- Carries the left half of a monitor on a moving cockpit.
- Datum: the middle of a steel frame tube, 48.3 mm across; x right, y forward, z up, in mm.
- Foot: in an upright 25.4 mm hole in the top of that tube, straight above the datum, between two joint sockets whose walls are 38 mm apart.
- Head: a steel plate 5 mm thick. Its rear face, away from the driver, offers a weld line from (201, 249, 289) to (201, 238, 509). The plate is turned 11° to the left.
- A matching support stands on the right.
- Load: monitor and plates, 19 kg in all, at 2.2 g downward and 0.7 g sideways at once, acting 230 mm forward of the datum and 400 mm above it, shared by the two.
- Indoors; 20 a year.

The plate stands 200 mm inward and nearly 250 mm forward of the foot, so one tube with two bends reaches it without a joint between.

Half the load is 19 × 9.81 × 2.2 / 2 = 205 N. At 230 mm forward and 200 mm inward, 305 mm in all, it bends the foot with up to 63 N·m. Sideways, half the load is 19 × 9.81 × 0.7 / 2 = 65 N, which at 400 mm up adds at most 26 N·m: 89 N·m in all. Tube of 25 × 2.5 mm has a modulus of 906 mm³, which gives 98 MPa, where S235 yields at 235, and it passes between the sockets with room for the weld.

The tube starts upright, 10 mm above the datum, inside the frame tube. Its first bend begins about 18 mm above the frame tube's surface, so the weld lies on a straight length. It then crosses to the plate and turns up along its rear face. The second bend ends below the weld line, so the whole 220 mm touches. Both bends have an 80 mm centre-line radius and need one tool. S235 welds to both neighbours.

The model, in build123d:

```python
"""Left screen support."""

from build123d import *

NODE_R = 560
SUPPORT_D, SUPPORT_WALL, SUPPORT_BEND, SUPPORT_RISE = 25, 2.5, 80, (10, 100)
SCREEN_H = 356
SCREEN_R = 1800
SCREEN_T = 55
SCREEN_AT = Location((0, 484, 397), (3, 0, 0))
CLIP_ANGLE = 11
SCREEN_BAR_T = 5
SCREEN_BAR_WING = 110
SUPPORT_ASIDE = 72
CUT = Mode.SUBTRACT
Z = Vector(0, 0, 1)


def spot(frame, *point):
    """A point of a frame, seen from outside it."""
    return (frame * Pos(*point)).position


CLIPS = {side: SCREEN_AT * Pos(0, -SCREEN_R, 0) * Rot(0, 0, -side * CLIP_ANGLE) * Pos(0, SCREEN_R, 0) for side in (1, -1)}
CLIP_BACK = SCREEN_T + SCREEN_BAR_T


def support_path(side):
    """The corners of a screen support's centre line, from the middle of its frame tube."""
    node = spot(Rot(0, 0, side * 120), 0, -NODE_R)
    upright = [spot(CLIPS[side], -side * SUPPORT_ASIDE, CLIP_BACK + SUPPORT_D / 2, z) - node for z in (-SCREEN_H / 2 - 12, SCREEN_BAR_WING)]
    return [Z * SUPPORT_RISE[0], Z * SUPPORT_RISE[1], *upright]


side = -1

points = support_path(side)
with BuildPart() as support:
    with BuildLine() as path:
        FilletPolyline(*points, radius=SUPPORT_BEND)
    with BuildSketch(Plane(origin=points[0])):
        Circle(SUPPORT_D / 2)
        Circle(SUPPORT_D / 2 - SUPPORT_WALL, mode=CUT)
    sweep(path=path.line)

result = support.part
```
